This is the floor of a turning robot's frame. Positions are x, y in mm from the turning axis, with y to the back.

- Below: a hub with a 42.8 pilot and four M4 at 45° on a 55 circle; two 5 mm pins rise from it at (±25.5, -10.3). A servo has its 20.5 horn at (0, 45) and M2.5 screws at (±11, 37) and (±11, 77).
- Above: posts, M4, at (±56, -62) and (±46, 66); lead-clip standoffs, M4, at (±29, 22).
- Boards, M3: (-60 ±22, 4 ±28), (60 ±22, -13), (60 ±22, 22). The first board's corner reaches 93 from the axis.
- Speaker box, M3, at (±39, -58). Its front plate hangs below the deck's top, from y = -86 forward.
- A lead with a 12.8 plug passes at (-33, 51).
- The shell's inside is at radius 110.
- Load: 50 N sideways, 217 above the deck.
- 20 a year.

Nearly everything here is a hole in one plane, so a flat laser-cut plate does the job. Small and tapped holes are drilled in a jig, and the plate is anodised.

The side load gives 50 · 0.217 = 10.9 N m. The front posts, 56 mm to the side, take the most: 10.9 · 0.056 / 0.0105 = 58 N each. With 50 mm from the hub's flange to a post and a strip some 40 mm wide, 3 mm of 5052 sees about 58 · 50 / 60 = 48 MPa. Three millimetres also holds six turns of an M3 thread, so boards and speaker box need no nuts.

The radius of 94 mm just carries the large board's corner. In front, the disc is cut straight at y = -85, 1 mm behind the speaker box's hanging plate.

The lead's hole is 19 mm, for a grommet with a 16 mm bore. Three 30 mm holes save weight. The two at the sides also let air through; the speaker box covers the one in front.

The model, in build123d:

```python
"""Lower deck."""

from math import asin, cos, degrees, radians, sin
from build123d import *

TURN_RANGE = 45
OVERRUN = 5
CLEAR = {2: 2.4, 2.5: 2.9, 3: 3.4, 4: 4.5, 5: 5.5}
SERVO = dict(w=28.5, l=46.5, h=34, nose=11.25, horn_d=20.5, horn_h=2, horn_pcd=16, m=2.5, tap=6, front=[(x, y) for x in (-11, 11) for y in (-8, 32)], side=[(y, z) for y in (4, 28) for z in (-11, -23)])
DECK_T = 3
DECK_R = 94
DECK_FRONT = -85
FRONT_POST = (56, -62)
REAR_POST = (46, 66)
HUB_PILOT_D = 43
HUB_PCD = 55
MODULE = 1.5
TEETH = 30
CENTRES = MODULE * TEETH
FINGER_W = 12
STOP_D = 5
STOP_ANGLE = TURN_RANGE + OVERRUN + round(degrees(asin((FINGER_W + STOP_D) / HUB_PCD)))
SERVO_CABLE_HOLE = (33, 51)
GROMMET_HOLE = 19
STANDOFF_AT = (29, 22)
BOX_EAR = (39, -58)
BOARD_MARGIN = 4
BOARDS = {"Power": (52, 64), "Controller": (52, 38), "Amplifier": (52, 27), "Light": (80, 16)}
BOARD_AT = {"Power": (-60, 4), "Controller": (60, -13), "Amplifier": (60, 22)}


def polar(radius, angle):
    return radius * cos(radians(angle)), radius * sin(radians(angle))


def circle_of(diameter, count=4, start=45):
    return [polar(diameter / 2, start + 360 * k / count) for k in range(count)]


def corners(dx, dy, at=(0, 0)):
    return [(at[0] + i * dx / 2, at[1] + j * dy / 2) for i in (-1, 1) for j in (-1, 1)]


def pair(x, y):
    return [(-x, y), (x, y)]


def board_holes(name):
    length, width = BOARDS[name]
    return pair(length / 2 - BOARD_MARGIN, 0) if width < 40 else corners(length - 2 * BOARD_MARGIN, width - 2 * BOARD_MARGIN)


LOWER_GROMMETS = [(-SERVO_CABLE_HOLE[0], SERVO_CABLE_HOLE[1])]
POSTS = pair(*FRONT_POST) + pair(*REAR_POST)
STOPS = [polar(HUB_PCD / 2, -90 + side * STOP_ANGLE) for side in (-1, 1)]
SERVO_HOLES = [(x, CENTRES + y) for x, y in SERVO["front"]]
BOARD_SCREWS = [(at[0] + x, at[1] + y) for name, at in BOARD_AT.items() for x, y in board_holes(name)]


def deck(taps, grommets, holes=()):
    """The cut disc with its holes for hub, stops, servo and posts, and those that are given."""
    with BuildSketch(mode=Mode.PRIVATE) as outline:
        Circle(DECK_R)
        split(bisect_by=Plane.XZ.offset(-DECK_FRONT), keep=Keep.BOTTOM)
        Circle(HUB_PILOT_D / 2, mode=Mode.SUBTRACT)
        for points, diameter in (([(0, CENTRES)], SERVO["horn_d"] + 1), ([*circle_of(HUB_PCD), *POSTS, *holes], CLEAR[4]), (STOPS, CLEAR[STOP_D]), (SERVO_HOLES, CLEAR[2.5]), (grommets, GROMMET_HOLE), (taps, 3)):
            with Locations(*points):
                Circle(diameter / 2, mode=Mode.SUBTRACT)
    return outline.sketch


LOWER_DECK_TAPS = BOARD_SCREWS + pair(*BOX_EAR)

with BuildPart() as part:
    with BuildSketch():
        add(deck(LOWER_DECK_TAPS, LOWER_GROMMETS, pair(*STANDOFF_AT)))
        with Locations(*pair(BOARD_AT["Power"][0], BOARD_AT["Power"][1] + 2), (0, BOX_EAR[1])):  # to save weight; the two at the sides also let air through
            Circle(15, mode=Mode.SUBTRACT)
    extrude(amount=DECK_T)

result = part.part
```
